A robot-joint gear unit turns its output on one row of crossed rollers. This part holds the input-side half of their outer track. Distances run from the housing's end face toward the output.

- Housing: 66 mm bore, face 85 mm across, sixteen M3 threads evenly on 78.5 mm. Its O-ring presses on this part between 68.5 and 72.5 mm diameter.
- Rollers: 38, 5 mm thick and 4.8 long, on a 61 mm circle at 9 mm, leaning 45° in turn.
- The track's other half meets this one at 9 mm. On the same 78.5 mm circle it has holes for M3 screws at 56.25° and every 90° on, and for 3 mm pins at 11.25° and 191.25°, counted from a housing thread.
- Inside, a 61.6 mm shell reaches to 0.8 mm, and a 60 mm ring starts at 3.5 mm. Both turn.
- Worst roller load: 680 N.
- The joint between the halves must hold grease.
- 2,000 a year.

Rollers at 680 N need a hard track, so the ring is 100Cr6: turned with grinding stock, drilled, hardened and ground.

It ends at the rollers' centre plane, which leaves the track open for loading. Its half is a single 45° flank, widening from the 62 mm bore to 68 mm at the joint. Nearer the housing the bore opens to 63 mm, 0.7 mm clear of the shell.

A spigot 65.99 mm across and 2 mm high centres the ring in the housing. Sixteen 3.4 mm holes pass the housing screws. Between them lie four M3 threads that hold the two halves together as a bearing before it is fitted, and two dowel holes that align the flanks. The dowel holes are ground true to the raceway after hardening.

An O-ring groove, 1.5 mm wide and 0.75 deep, fits between track and screws in the joint face. It leaves 0.8 mm of steel to the screw holes, so its diameter has little freedom.

The model, in FreeCAD:

```python
"""Cup outer ring. The half of the split outer ring that is spigoted into the housing.

z is the gear unit's axis and points to the input side; the rear is the output side. The housing's end face lies at z = -27,
and the joint between the halves, 9 mm on toward the output, at z = -36.
"""

import math
import FreeCAD as App
import Part
from FreeCAD import Vector

BREAK, CHAMFER, ROOT = 0.3, 0.5, 0.5  # ROOT: the radius of an inside corner
SPIGOT_FIT = 0.01
SINK = 0.4
CLEAR = {3: 3.4, 4: 4.5, 5: 5.5, 6: 6.6}  # ISO 273
DOWEL = 3
GLAND = {1: (1.5, 0.75), 1.5: (2, 1.15)}  # O-ring cord: width and depth of its groove
RACE_GAP = 0.5  # from the rollers' circle to each ring
FLEX_ROOM = 66  # clear bore round the flexing barrel
BODY_D, HOUSING_Z = 85, -27
CUP_RACE_D = 61
CUP_ROLLER = 5
CUP_RACE_Z = -36
SPIGOT, SPIGOT_BORE = 2, 63
RING_PCD = 78.5
RING_SCREWS = 16
TIE_SCREWS = 4
TIE_ANGLE = 56.25
RING_DOWELS = 2
RING_DOWEL_ANGLE = 11.25
RING_ORING = (71, 1)
OUTPUT_BACK_Z = -30.5
CUP_RING_BORE = CUP_RACE_D + 2 * RACE_GAP
CUP_RACE_ROOT, CUP_FLANK = CUP_RACE_D + CUP_ROLLER * math.sqrt(2), CUP_ROLLER / math.sqrt(2) - RACE_GAP
SPIGOT_D = FLEX_ROOM - SPIGOT_FIT
CUP_OUTER_RING = [
    (SPIGOT_BORE, HOUSING_Z + SPIGOT, BREAK), (SPIGOT_D, HOUSING_Z + SPIGOT, BREAK), (SPIGOT_D, HOUSING_Z, -ROOT),
    (BODY_D, HOUSING_Z, BREAK), (BODY_D, CUP_RACE_Z, BREAK), (CUP_RACE_ROOT, CUP_RACE_Z), (CUP_RING_BORE, CUP_RACE_Z + CUP_FLANK),
    (CUP_RING_BORE, OUTPUT_BACK_Z), (SPIGOT_BORE, OUTPUT_BACK_Z + CHAMFER)]


def outline(corners):
    """A half section as (point, via) pairs; via is the middle of the arc that leads to the point, None for a line."""
    spots, points = [Vector(d / 2, 0, z) for d, z, *_ in corners], []
    for k, (here, (_, _, *edge)) in enumerate(zip(spots, corners)):
        if not edge:
            points.append((here, None))
            continue
        back, ahead = (spots[k - 1] - here).normalize(), (spots[(k + 1) % len(spots)] - here).normalize()
        half_angle = back.getAngle(ahead) / 2
        radius = max(-edge[0], 0)
        leg = radius / math.tan(half_angle) if radius else edge[0]
        via = None
        if radius:
            via = here + (back + ahead).normalize() * (radius / math.sin(half_angle) - radius)
        points += [(here + back * leg, None), (here + ahead * leg, via)]
    return points


def section(corners):
    """That half section as a face in the XZ plane."""
    points = outline(corners)
    edges = []
    for (start, _), (end, via) in zip(points[-1:] + points, points):
        if via:
            edges.append(Part.Arc(start, via, end).toShape())
        elif start.distanceToPoint(end) > 1e-6:
            edges.append(Part.LineSegment(start, end).toShape())
    return Part.Face(Part.Wire(edges))


def revolved(face):
    return face.revolve(Vector(0, 0, 0), Vector(0, 0, 1), 360)


def polar(radius, degrees):
    return radius * math.cos(math.radians(degrees)), radius * math.sin(math.radians(degrees))


def bolt_circle(pcd, count, start=0):
    return [polar(pcd / 2, start + 360 * k / count) for k in range(count)]


def gland(oring, level, way=1):
    """The section of an O-ring's groove in the face at that level; way is -1 on a face that looks to the rear."""
    middle, (width, depth) = sum(oring), GLAND[oring[1]]
    return section([(middle - width, level), (middle + width, level), (middle + width, level - way * depth), (middle - width, level - way * depth)])


def through_holes(spots, diameter):
    """Cutters for holes through the whole ring."""
    length = HOUSING_Z + SPIGOT - CUP_RACE_Z + 2
    return [Part.makeCylinder(diameter / 2, length, Vector(x, y, CUP_RACE_Z - 1)) for x, y in spots]


def countersinks(spots, diameter):
    """Cutters for 90 degree countersinks in the rear face."""
    return [Part.makeCone(diameter / 2, 0, diameter / 2, Vector(x, y, CUP_RACE_Z)) for x, y in spots]


RING_SPOTS, TIE_SPOTS = bolt_circle(RING_PCD, RING_SCREWS), bolt_circle(RING_PCD, TIE_SCREWS, TIE_ANGLE)
RING_DOWEL_SPOTS = bolt_circle(RING_PCD, RING_DOWELS, RING_DOWEL_ANGLE)

ring = revolved(section(CUP_OUTER_RING))
ring = ring.cut(revolved(gland(RING_ORING, CUP_RACE_Z, -1)))
ring = ring.cut(through_holes(RING_SPOTS, CLEAR[3]))
ring = ring.cut(through_holes(TIE_SPOTS, 3))
ring = ring.cut(countersinks(TIE_SPOTS, 3 + SINK))
ring = ring.cut(through_holes(RING_DOWEL_SPOTS, DOWEL))
ring = ring.cut(countersinks(RING_DOWEL_SPOTS, DOWEL + SINK))

result = ring
Part.show(result)
```
